- Cuts slits in turf as a ground-driven drum rolls over it. A machine carries 150, so 225,000 are needed a year.
- Sits on a steel drum 356 mm across with a 3 mm wall, which holds water and must not leak.
- Slits: at least 60 mm deep, narrow, and running along the line of travel. The drum's surface stops on the turf.
- It enters and leaves the soil at a slant, at up to 8 km/h.
- Worst load: the full machine on one point over a stone, 2,620 N along the spike. In normal work it sees up to about 170 N along the line of travel.
- Soil, stones and weather.

At 225,000 a year a press tool pays, so the spike is a flat blank: 6.35 mm S355 strip, one piece a stroke, then tumbled.

It is a triangle, 45 mm wide at the base, that stands 75 mm above the drum. That is 15 mm more than the slit needs. The width runs round the drum, so the stiff direction faces the pull and the slit stays narrow.

The sides meet at about 32 degrees. A 1 mm radius rounds the point, because a sharp corner would wear the tool and blunt at once. Where that radius starts, the section is 1.9 × 6.35 mm. The whole machine on one point gives 2,620 N / 12.2 mm² = 215 MPa there, below yield, though a stone will still mark the tip.

The base is hollowed to the drum's 178 mm radius. It seats without a gap for fillet welds along both sides, and no hole pierces the tank.

CAD program (CadQuery, mm):

```python
"""Spike. Points along +y; its base is hollowed to sit on the shell."""

from math import sqrt
import cadquery as cq

DRUM_R = 178
SPIKE_H, SPIKE_W, SPIKE_T, SPIKE_TIP_R = 78, 45, 6.35, 1  # 1/4 in plate; height to the point, before it is rounded
SPIKE_HEEL = DRUM_R - sqrt(DRUM_R**2 - (SPIKE_W / 2) ** 2)  # how far its corners reach down round the shell

spike = (
    cq.Workplane("XY")
    .workplane(offset=-SPIKE_T / 2)
    .moveTo(-SPIKE_W / 2, -SPIKE_HEEL)
    .threePointArc((0, 0), (SPIKE_W / 2, -SPIKE_HEEL))
    .lineTo(0, SPIKE_H)
    .close()
    .extrude(SPIKE_T)
    .edges(">Y")
    .fillet(SPIKE_TIP_R)
)

result = spike
```
